Design the wheel body that carries a bonded rubber tyre on a small sewer crawler; 1,200 are needed a year. Measured outward from the tyre's inner face, the tyre is 31 mm wide, and its bore is 128 mm for the first 3 mm, tapers to 98 mm at 28 mm, and stays so to the end. The axle offers a 20 mm shoulder at 7 mm, a 12 mm seat up to 19 mm with a 4 mm key that stands 1.5 mm proud, and an M8 thread from 21 to 32.5 mm for a lock nut on a 20 x 3 mm washer. A fixed bearing housing, 38 mm across, reaches out to 6.5 mm and must stay clear. At the tread's outer edge, 63 mm from the axis, a pipe's wall pushes with 300 N upward and 290 N inward; the peak torque is 11 N m. Dirty water and grit are all round.

Nearly every face here is round about the axle, so I turn the rim from 6061-T6, then mill the windows and broach the keyway. The outside copies the tyre's bore, whose taper gives the bond a long seat.

The hub runs from 7 to 19.5 mm. That is 0.5 mm past the axle's seat, so the washer clamps the hub and not the axle. A recess 22 mm across lets washer and socket in. Behind, the web is dished to 18 mm, which leaves 11.5 mm to the housing.

The web is 9 mm thick. Five spokes of 14.5 mm, each slotted by 7.5 mm, leave ten legs 3.5 mm wide, and grit falls through between them. At 11 N m each leg takes 11 / 0.017 / 10 = 65 N. Over half its 20 mm length that bends it with 0.65 N m on 18 mm³, or 35 MPa. The inward push makes 18 N m, of which the worst leg takes a fifth: 3.7 N m on 47 mm³, or 78 MPa.

The model, in CadQuery:

```python
"""Rim."""

import math
import cadquery as cq

LEAD = 0.4  # lead-in of the bore
EDGE = 0.6  # bevel on the outer edges of the spokes
HUB_Y = 82
WASHER_Y = 94.5
KEY = 4
KEY_RISE = 1.8
WHEEL_Y, WHEEL_W = 75, 31
RIM_INNER_R, RIM_OUTER_R, RIM_LAND = 64, 49, 3
SPOKES, SPOKE_W, SPOKE_SLOT, SPOKE_R = 5, 14.5, 7.5, (17, 37.4)
SPOKE_BACK, SPOKE_FACE, HUB_D = 18, 27, 28


def section(points, corners, radius):
    """Half of a turned piece: (radius, z) all round."""
    outline = cq.Sketch().polygon([*points, points[0]]).vertices(corners).fillet(radius).reset()
    return cq.Workplane("XZ").placeSketch(outline).revolve(360, (0, 0, 0), (0, 1, 0))


def keyway(bore, depth, width=KEY, rise=KEY_RISE):
    return cq.Workplane("XY").box(bore / 2 + rise, width, depth, centered=(False, True, False))


TYRE_SEAT = [(RIM_INNER_R, 0), (RIM_INNER_R, RIM_LAND), (RIM_OUTER_R, WHEEL_W - RIM_LAND), (RIM_OUTER_R, WHEEL_W)]
RIM_DISH = [(12, HUB_Y - WHEEL_Y), (HUB_D / 2, SPOKE_BACK), (42, SPOKE_BACK), (53, 0)]
DISH_CORNERS = cq.selectors.BoxSelector((HUB_D / 2 - 1, SPOKE_BACK - 1, -1), (42 + 1, SPOKE_BACK + 1, 1))


def spoke_windows():
    inner, outer = SPOKE_R
    base = cq.Workplane("XY", origin=(0, 0, SPOKE_BACK - 4))
    sectors = (
        cq.Sketch()
        .circle(outer)
        .circle(inner, mode="s")
        .parray(outer / 2 + 1, 0, 360, SPOKES)
        .rect(outer, SPOKE_W, mode="s")
        .reset()
    )
    windows = (
        base.placeSketch(sectors)
        .extrude(WHEEL_W)
        .edges("|Z")
        .filter(lambda e: math.hypot(e.Center().x, e.Center().y) > outer - 1)
        .fillet(4)
        .edges("|Z")
        .filter(lambda e: math.hypot(e.Center().x, e.Center().y) < inner + 0.1)
        .fillet(3.3)
    )
    slots = (
        base.polarArray((inner + outer) / 2, 0, 360, SPOKES)
        .rect(outer - inner - 1, SPOKE_SLOT)
        .extrude(WHEEL_W)
        .edges("|Z")
        .fillet(3.3)
    )
    return windows, slots


back, seat = HUB_Y - WHEEL_Y, WASHER_Y - WHEEL_Y
rim = section(
    [*TYRE_SEAT, (42, WHEEL_W), (38.5, SPOKE_FACE), (11, SPOKE_FACE), (11, seat), (6, seat), (6, back + LEAD), (6 + LEAD, back),
     *RIM_DISH],
    DISH_CORNERS,
    3.2,
)
windows, slots = spoke_windows()
rim = rim.cut(windows).cut(slots)

# windows, slots and the washer recess all open into the face of the spokes
spokes = rim.faces(cq.selectors.NearestToPointSelector((0, 0, SPOKE_FACE))).val()
rim = rim.newObject([edge for wire in spokes.innerWires() for edge in wire.Edges()]).chamfer(EDGE)

result = rim.cut(keyway(12, seat))
```
